The part carries an air-driven slide of 18 kg. Measure x from its left end and y from the slide's centreline, rearward positive. It rests on a machined pad from x 0 to 44 mm and on 26 mm pillars at x 464, y −104 and +58. Rod blocks 15 mm thick, from y −82 to +82, stand on it at x 25 and 409; the right one has a tongue 52 mm wide that reaches down through it. A cylinder 47 mm square lies 15.5 mm deep in it from x 235 to 409. Its lug, 36 mm wide, sweeps x 110 to 204. Another lug, 48 mm wide at y −54, sweeps x 433 to 521, 7 mm deep. At the same y a stop carrier 54.5 mm in diameter reaches down through the plate from x 510 to 531. A stop ring closes the end at x 531 and takes 483 N. A screw head on its inner face reaches out to y −89, and its side supports, 12 mm thick, lie along both edges from x 444. An air block hangs on the front edge at y −82, x 135 to 261. Three a year, in oil and chips.

Rods, cylinder and stop ring all take their alignment from this piece, so it is one flat plate: S235, cut by laser from 16 mm and ground on both faces to 15 mm.

A window 56 mm wide from x 99 takes the cylinder, its lug and the tongue. It runs into a notch 74 mm wide for the second lug, the stop carrier and the ring's screw head, which leaves the right end open. The stop ring, screwed across that end, ties the two limbs together. The front edge widens to y −122 beyond x 389, to reach the front pillar.

Beside the window two limbs of 54 × 15 mm remain, with I = 30,400 mm⁴. Over the free 420 mm, 180 N at the middle bends them by 0.04 mm.

The rod blocks are screwed on from below. The left one stands over the pad, so those heads are sunk. Threads in the edges take the ring's side supports and the air block.

CAD program (build123d, mm):

```python
"""Long bed. Its origin lies on the underside at the brief's x 0, y -122. In the machine's coordinates, used below, that point is (491, 82, 935)."""

from typing import NamedTuple
from build123d import *

RIGHT = (1, 0, 0)
BACK = (0, 1, 0)
FRONT = (0, -1, 0)
UP = (0, 0, 1)
DOWN = (0, 0, -1)
SINKING = (Align.CENTER, Align.CENTER, Align.MAX)
G18, G14, G38 = 9.73, 13.16, 16.66  # pipe threads ISO 228, outside diameters
PITCH = {3: 0.5, 4: 0.7, 5: 0.8, 6: 1, 8: 1.25, 10: 1.5, 12: 1.75, G18: 0.907, G14: 1.337, G38: 1.337}
CLEARANCE = {3: 3.4, 4: 4.5, 5: 5.5, 6: 6.6, 8: 9, 10: 11}
COUNTERBORE = {4: 8, 5: 10, 6: 11, 8: 15}


def aim(point, way, side=None):
    """A place whose z axis points that way, and whose x axis points to that side."""
    side = side or (BACK if abs(Vector(way).X) > 0.9 else RIGHT)
    return Plane(origin=point, x_dir=side, z_dir=way).location


class Room(NamedTuple):
    """The space that a prismatic piece fills. Its lower front left corner is the piece's origin."""
    x0: float
    x1: float
    y0: float
    y1: float
    z0: float
    z1: float

    at = property(lambda s: Pos(s.x0, s.y0, s.z0))
    size = property(lambda s: (s.x1 - s.x0, s.y1 - s.y0, s.z1 - s.z0))
    x = property(lambda s: (s.x0 + s.x1) / 2)
    y = property(lambda s: (s.y0 + s.y1) / 2)
    z = property(lambda s: (s.z0 + s.z1) / 2)

    def datum(self):
        """Lets features be placed by the machine's coordinates."""
        return Locations((-self.x0, -self.y0, -self.z0))

    def plan(self):
        """Sketch plane on the underside, in the machine's x and y; it extrudes upward."""
        return Plane(origin=(-self.x0, -self.y0, 0))

    def face(self):
        """Sketch plane on the back, in the machine's x and z; it extrudes to the front."""
        return Plane(origin=(-self.x0, self.y1 - self.y0, -self.z0), x_dir=RIGHT, z_dir=FRONT)

    def end(self):
        """Sketch plane on the left end, in the machine's y and z; it extrudes to the right."""
        return Plane(origin=(0, -self.y0, -self.z0), x_dir=BACK, z_dir=RIGHT)


class Fasteners:
    """A set of like screws or nuts. seats: where they bear; way: where their heads point; sunk: depth of the counterbore."""
    sets = []

    def __init__(self, kind, d, length, way, seats, sunk=0, frame=Location()):
        self.kind, self.d, self.length, self.way, self.seats, self.sunk, self.frame = kind, d, length, way, seats, sunk, frame
        self.name = f"{kind} M{d}" + (f"x{length}" if length else "")
        first = sum(len(s.seats) for s in self.sets if s.name == self.name) + 1
        self.copies = [f"{self.name}-{first + k}" for k in range(len(seats))]
        self.sets.append(self)


STAND_D = 365
STAND_Z = 850
BRACE_T = 5
BEARER = Room(930, 970, BRACE_T, STAND_D - BRACE_T, STAND_Z - 8, STAND_Z)
BED = Room(227, 535, 45, 328, 888, 900)
SLIDE_PAD = Room(491, BED.x1, BED.y0, 300, BED.z1, 916)
PACKER = Room(SLIDE_PAD.x0, BED.x1, 75, 290, SLIDE_PAD.z1, 935)
LONG_Y = 204
LONG_BED = Room(PACKER.x0, 1022, 82, 286, PACKER.z1, 950)
TABLE = Room(545, 989, 10, LONG_BED.y1, 985, 997)
TABLE_Y = 122
LEFT_BLOCK = Room(516, 531, TABLE_Y, LONG_BED.y1, LONG_BED.z1, TABLE.z0 - 2)
RIGHT_BLOCK = LEFT_BLOCK._replace(x0=900, x1=915, z0=932)
BED_WINDOW = Room(590, RIGHT_BLOCK.x1 + 4, LONG_Y - 28, LONG_Y + 28, 0, 0)
LONG_BED_SCREWS = Fasteners("Cap screw", 8, 20, UP, [(503, y, LONG_BED.z1 - 8.5) for y in (140, 182, 226, 268)], sunk=9)
BLOCK_SCREWS = [Fasteners("Cap screw", 6, 20, DOWN, [(b.x, LONG_Y + y, LONG_BED.z0 + 7) for y in (-38, 38)], sunk=7) for b in (LEFT_BLOCK, RIGHT_BLOCK)]
PORT_BLOCK_SCREWS = Fasteners("Cap screw", 5, 30, FRONT, [(x, TABLE_Y - 22, LONG_BED.z) for x in (661, 715)], sunk=6)
PROP_X = BEARER.x + 5
PROP_Y = (100, 262)
PROP_SCREWS = Fasteners("Cap screw", 8, 20, UP, [(PROP_X, y, LONG_BED.z1 - 8.5) for y in PROP_Y], sunk=9)
STAR_T = 5
RING_X = LONG_BED.x1
RING_Y = 150
RING_CHEEK = Room(935, RING_X, LONG_BED.y0 - 12, LONG_BED.y0, 912, 962)
CHEEK_SHIFT = LONG_BED.y1 - RING_CHEEK.y0
CHEEK_SCREWS = [Fasteners("Cap screw", 6, 25, way, [(x, y, LONG_BED.z) for x in (944, 982)]) for way, y in ((FRONT, RING_CHEEK.y0), (BACK, RING_CHEEK.y1 + CHEEK_SHIFT))]
RING_BED_SCREWS = Fasteners("Cap screw", 6, 16, RIGHT, [(RING_X + STAR_T, RING_Y + y, LONG_BED.z) for y in (-50, 50)])


def hole(d, points, way, depth):
    """Holes into a face that looks that way."""
    with Locations(*[aim(p, way) for p in points]):
        Cylinder(d / 2, depth, align=SINKING, mode=Mode.SUBTRACT)


def tapped(d, points, way, depth, pitch=None):
    """Threads of that depth, drilled two pitches deeper."""
    pitch = pitch or PITCH[d]
    hole(d, points, way, depth)
    hole(round(20 * (d - pitch) + 0.01) / 20, points, way, depth + 2 * pitch)


def clear(*sets):
    """Clearance holes and counterbores for these screws."""
    for s in sets:
        hole(CLEARANCE[s.d], s.seats, s.way, s.length)
        if s.sunk:
            hole(COUNTERBORE[s.d], s.seats, tuple(-v for v in s.way), s.sunk)


def tap(*sets):
    """Threads for these screws."""
    for s in sets:
        tapped(s.d, s.seats, s.way, s.length + 2 * PITCH[s.d])


def outline(points, r=0):
    """A polygon; a point may carry the radius of its corner."""
    with BuildSketch(mode=Mode.PRIVATE) as sketch:
        with BuildLine():
            Polyline(*[p[:2] for p in points], close=True)
        make_face()
        for p in points:
            if radius := (p[2] if len(p) > 2 else r):
                fillet(sketch.vertices().sort_by_distance((*p[:2], 0))[0], radius)
    face = sketch.sketch.face()
    return face if face.normal_at().Z > 0 else -face


def plate(plane, points, t, r=0, mode=Mode.ADD):
    """The polygon, drawn on that plane and extruded along its normal."""
    extrude(plane * outline(points, r), t, dir=plane.z_dir, mode=mode)


b, w, notch = LONG_BED, BED_WINDOW, (RING_Y - 37, RING_Y + 37)
with BuildPart() as bed:
    plate(b.plan(), [(b.x0, TABLE_Y), (880, TABLE_Y, 8), (880, b.y0, 8), (b.x1, b.y0), (b.x1, notch[0]), (w.x1, notch[0], 3), (w.x1, w.y0), (w.x0, w.y0, 8), (w.x0, w.y1, 8),
                     (w.x1 + 6, w.y1, 3), (w.x1 + 6, notch[1]), (b.x1, notch[1]), (b.x1, b.y1), (b.x0, b.y1)], b.size[2])
    with b.datum():
        clear(LONG_BED_SCREWS, PROP_SCREWS, *BLOCK_SCREWS)
        tap(PORT_BLOCK_SCREWS, RING_BED_SCREWS, *CHEEK_SCREWS)

result = bed.part
```
